Users of a belt slide set its travel with a hard stop at each end. Design one part that serves at both. Sizes in mm, z from the body's top face.

- Body 60 wide, with T-slots at y ±24.5. Their M3 nuts are 3 thick, with the upper face at z -1.4.
- A raised seat, 26 wide and 1.5 high, runs along the middle with a 0.15 thick steel band on it. The stop must not touch the band.
- The moving table's end face spans z 0.8 to 13 over the full width. Loads on the table may overhang at z 13, so stay below z 12.
- At one end, an end block rises to z 1.5 over the full width. The clamping screws stand only 3 from it. At the other end, a block of the same height stands 5 from the screws there.
- The controller homes against the stop at 48 mm/s, with up to 11 kg on the table, then pushes with up to 120 N.
- It must be movable with a hex key. 10,000 a year.

A bridge over the band, clamped at both feet, meets the brief. It is milled from 6061 flat bar in two set-ups and anodised; a simple bar shape needs no die.

The bridge spans 28 mm and clears the band by 0.35 mm. It is 59 mm wide and 11 mm long. Its top is at z 9, 3 mm below the limit, and slopes at 45° to 5.5 mm at the ends, where the screws go.

One long side is cut away underneath, up to z 2, from 2.8 mm off the screws. That side can hang over the end block with 0.5 mm to spare, so the stop sits right at the body's end and costs little stroke. At the other end the part faces the same way, and its uncut side, 4 mm from the screws, stands 1 mm short of the block.

The M3 heads sink 2 mm, and an M3 x 8 screw fills the nut. To hold 120 N at a friction of 0.15, each screw must clamp with 400 N, which an M3 gives easily. The knock of homing asks for more: 11 kg at 48 mm/s carries 0.013 J, which on a hard stop peaks well above 120 N, so at 400 N the stop would creep. Tighten the screws to 1 N m; each then clamps with about 1,700 N, and the two hold 500 N. Whether the stop still creeps over many homings must be tested with the full load. There is no bumper, so it is a homing stop and not a crash stop.

CAD program (FreeCAD, mm):

```python
"""Stroke adjuster. Its origin lies on the body's top face, between its two screws."""

import FreeCAD as App
import Part
from FreeCAD import Vector

WIDTH = 60
CLEAR = {2.5: 2.9, 3: 3.4, 4: 4.5}
SUNK = {3: 6, 4: 7.5, 5: 9}  # counterbores for cap screws
BODY_TOP = 27
TEE_Y = 24.5
STOP_AHEAD, STOP_BEHIND, STOP_FOOT = 7, 4, 2.8  # faces and the foot's front, from the screws
STOP_TOP, STOP_END, STOP_UNDER, STOP_SUNK = 36, 32.5, 29, 2
STOP_CROWN, STOP_SPAN, STOP_W = 33, 28, 59
SIDES = (1, -1)

top = STOP_TOP - BODY_TOP
end = STOP_END - BODY_TOP
under = STOP_UNDER - BODY_TOP

half = [
    (STOP_SPAN / 2, under),
    (STOP_SPAN / 2, 0),
    (STOP_W / 2, 0),
    (STOP_W / 2, end),
    (STOP_CROWN / 2 + top - end, end),
    (STOP_CROWN / 2, top),
]
outline = half + [(-y, z) for y, z in reversed(half)]
points = [Vector(-STOP_AHEAD, y, z) for y, z in outline]
profile = Part.Face(Part.makePolygon(points + points[:1]))
stop = profile.extrude(Vector(STOP_AHEAD + STOP_BEHIND, 0, 0))

# the front reaches out over the end block
stop = stop.cut(Part.makeBox(STOP_AHEAD, WIDTH, under, Vector(-STOP_FOOT - STOP_AHEAD, -WIDTH / 2, 0)))

for side in SIDES:
    y = side * TEE_Y
    stop = stop.cut(Part.makeCylinder(CLEAR[3] / 2, end + 2, Vector(0, y, -1)))
    stop = stop.cut(Part.makeCylinder(SUNK[3] / 2, STOP_SUNK + 1, Vector(0, y, end - STOP_SUNK)))

result = stop.removeSplitter()
Part.show(result)
```
